The nose sleeve of a rivet tool screws in and out of the frame to set how far the handles open. Something must lock it at the chosen depth. Datum: the frame's front face, a flat ring 31 mm across.

1. The sleeve has an M25x1.5 thread that ends 13 mm ahead of the datum, in a relief groove 22.8 mm in diameter that runs on to 16 mm. Beyond that it is plain, 26 mm in diameter.
2. The sleeve may be set up to 5 mm deeper, and must still lock there.
3. The lock must hold against the knock of the jaw case striking the sleeve each time the handles are spread.
4. Users tighten it with a common open-ended spanner.
5. No thread may lie open to grit at the normal setting.
6. Room: within 22 mm of the datum and 38 mm across.
7. Quantity: 20,000 a year, for outdoor use.

A jam nut does this with one piece. It is turned from 30 mm hexagon bar in free-cutting 11SMnPb30 and blackened, so the flats come with the stock and fit a common spanner. The corners are turned down to 32 mm, close to the frame's 31 mm ring.

The nut is 18 mm long but threaded only over the rear 11 mm, about seven turns. The front 7 mm is a plain skirt bored 26.5 mm. It covers the last 2 mm of the sleeve's thread and the 3 mm groove. When the sleeve is set deeper, its 26 mm shank moves further into the skirt, and at the full 5 mm the shank just reaches the nut's own thread. The groove then lies inside the front 3 mm of that thread, which leaves 8 mm engaged, about five turns, and the nut still locks. The skirt is 1.75 mm thick at the flats, which is enough because the locking force stays in the threaded part behind it.

The model, in CadQuery:

```python
"""Lock nut."""

import math

import cadquery as cq

SLEEVE_THREAD = (25, 1.5)
NUT_AF = 30
NUT_D = 32
NUT_L = 18
NUT_SKIRT_D, NUT_SKIRT_L = 26.5, 7  # covers the thread


def turn(profile):
    """Revolves a half section, given as (radius, z), about the z axis."""
    return cq.Workplane("XZ").polyline(profile).close().revolve(360, (0, 0), (0, 1))


r, bore, skirt = NUT_D / 2, SLEEVE_THREAD[0] / 2, NUT_SKIRT_D / 2
nut = turn([(bore, 0), (r - 0.5, 0), (r, 0.5), (r, NUT_L - 2), (r - 2, NUT_L), (skirt, NUT_L),
            (skirt, NUT_L - NUT_SKIRT_L), (bore, NUT_L - NUT_SKIRT_L)])
hexagon = cq.Workplane("XY").polygon(6, NUT_AF / math.cos(math.pi / 6)).extrude(NUT_L)

result = nut.intersect(hexagon)
```
